Four posts hold the lower and upper plates of a quadcopter 30 mm apart, so 8,000 are needed each year. Both plates are laminate, and an M3 screw comes through each, reaches 6 mm into the post and is tightened to 0.4 N m, about 670 N. On the front two posts a soft clip with a 4.4 mm bore and 7 mm height snaps on at mid-height, and must not slide up or down far. Flight puts about 4 N on each post. They are in plain view and meet damp grass.

The flight load is tiny, so the screws and the clip set the shape. I turn the post from aluminium 6061-T6 bar, tap both ends M3 and anodise it.

The ends are 6 mm across for 6.5 mm of length. Inside the chamfer and the thread's lead-in, the ring that presses on the laminate is about 15.6 mm², so 670 N gives 43 MPa.

Threads run 7.5 mm deep, so a screw reaching 6 mm can't bottom. Drilling stops at 9.5 mm and leaves the middle solid.

Between the ends the post tapers to a 4.6 mm waist, 0.2 mm larger than the clip's bore, so the clip grips it. The waist is 13 mm long, and its tapers keep a 7 mm clip within 3 mm of mid-height. Both ends are alike, so the post fits either way up.

CAD program (CadQuery, mm):

```python
"""Standoff."""

import math
import cadquery as cq

M3 = 3
M3_CORE = 2.5
M3_MOUTH = 3.4
STANDOFF_L = 30
POST_D, POST_WAIST_D, POST_END, POST_TAPER, POST_CHAMFER = 6, 4.6, 6.5, 2, 0.2
POST_THREAD, POST_DRILL, DRILL_POINT = 7.5, 9.5, 118

end, waist, middle = POST_D / 2, POST_WAIST_D / 2, STANDOFF_L / 2
point = M3_CORE / 2 / math.tan(math.radians(DRILL_POINT / 2))
standoff = (
    cq.Workplane("XZ")
    .polyline([(M3_MOUTH / 2, 0), (end - POST_CHAMFER, 0), (end, POST_CHAMFER), (end, POST_END),
               (waist, POST_END + POST_TAPER), (waist, middle), (0, middle), (0, POST_DRILL + point),
               (M3_CORE / 2, POST_DRILL), (M3_CORE / 2, POST_THREAD), (M3 / 2, POST_THREAD),
               (M3 / 2, (M3_MOUTH - M3) / 2)])
    .close()
    .revolve(360, (0, 0), (0, 1))
    .mirror("XY", (0, 0, middle), union=True)
)

result = standoff
```
